Under the soft foam hatch of a model flying boat something must stiffen it and hook its front end beneath the deck. Distances run aft from the hatch's front edge, on the centreline.

- Hatch: 227 mm long, about 70 mm wide, 6 mm thick. Its underside is curved to radius 894 mm for the first 103 mm, then straight.
- Deck: same thickness and curve, its edge 1.4 mm ahead of the hatch.
- The sill below is open 68 mm wide at the front, but only 18 mm wide from 211 to 228 mm.
- A 12 mm pull ribbon is fixed under the last 30 mm.
- Air suction lifts the hatch with 10 N, half of it taken at the front end; magnets hold the aft end.
- Spray and damp; 100 a year.

Foam alone would crumble at a hook, so this is 1.5 mm plywood, laser-cut with the face grain along it, curved over a form to the hatch's underside, and varnished against damp.

The front is a tongue 50 mm wide and 36 mm long. It reaches 16 mm ahead of the hatch, which leaves 14.6 mm under the deck past the seam. With 5 N at its very tip the bending stress is 5 x 16 / 18.75 = 4.3 MPa, small for plywood. The remaining 20 mm spreads the load into the foam, and the corners are rounded to 4 mm.

Behind it a strip 16 mm wide runs to the hatch's aft edge and works with the foam as a flange. That width passes the sill's 18 mm slot with 1 mm each side and gives the pull ribbon a firm base.

The model, in CadQuery:

```python
"""Hatch spine. It stiffens the hatch; its wide front end is the tongue.

Drawn in its place in the boat: x = 0 is the boat's nose and +x points forward, so the hatch's front edge is at x = -263; z is up.
"""

import math
import cadquery as cq

SHEET = 6
PLY = 1.5
CROWN_X, CROWN_Z, DECK_R = -280, 100.5, 900
DECK_FALL = 5.5  # the deck's arc runs this many degrees aft of the crown, then straight on
HATCH_FRONT_X = -263
HATCH_BACK_X = -490
SPINE_W, TONGUE_L, TONGUE_W, TONGUE_LAP = 16, 36, 50, 16  # plywood under the hatch, from end to end


def sin(a):
    return math.sin(math.radians(a))


def cos(a):
    return math.cos(math.radians(a))


def under(x, depth):
    """The side-view point so far under the deck's top face at station x, square to it."""
    slope = min(math.degrees(math.asin((CROWN_X - x) / DECK_R)), DECK_FALL)
    arc_x = CROWN_X - DECK_R * sin(slope)
    arc_z = CROWN_Z - DECK_R * (1 - cos(slope))
    z = arc_z - (arc_x - x) * math.tan(math.radians(slope))
    return (x + depth * sin(slope), z - depth * cos(slope))


tip = HATCH_FRONT_X + TONGUE_LAP
bend = CROWN_X - DECK_R * sin(DECK_FALL)
top, bottom = SHEET, SHEET + PLY

spine = (
    cq.Workplane("XZ", origin=(0, SPINE_W / 2, 0))
    .moveTo(*under(tip, top))
    .threePointArc(under(CROWN_X, top), under(bend, top))
    .lineTo(*under(HATCH_BACK_X, top))
    .lineTo(*under(HATCH_BACK_X, bottom))
    .lineTo(*under(bend, bottom))
    .threePointArc(under(CROWN_X, bottom), under(tip, bottom))
    .close()
    .extrude(SPINE_W)
)

# The tongue's four corners are its shortest edges
tongue = (
    cq.Workplane("XZ", origin=(0, TONGUE_W / 2, 0))
    .moveTo(*under(tip, top))
    .threePointArc(under(tip - TONGUE_L / 2, top), under(tip - TONGUE_L, top))
    .lineTo(*under(tip - TONGUE_L, bottom))
    .threePointArc(under(tip - TONGUE_L / 2, bottom), under(tip, bottom))
    .close()
    .extrude(TONGUE_W)
    .edges(cq.selectors.LengthNthSelector(0))
    .fillet(4)
)

result = spine.union(tongue)
```
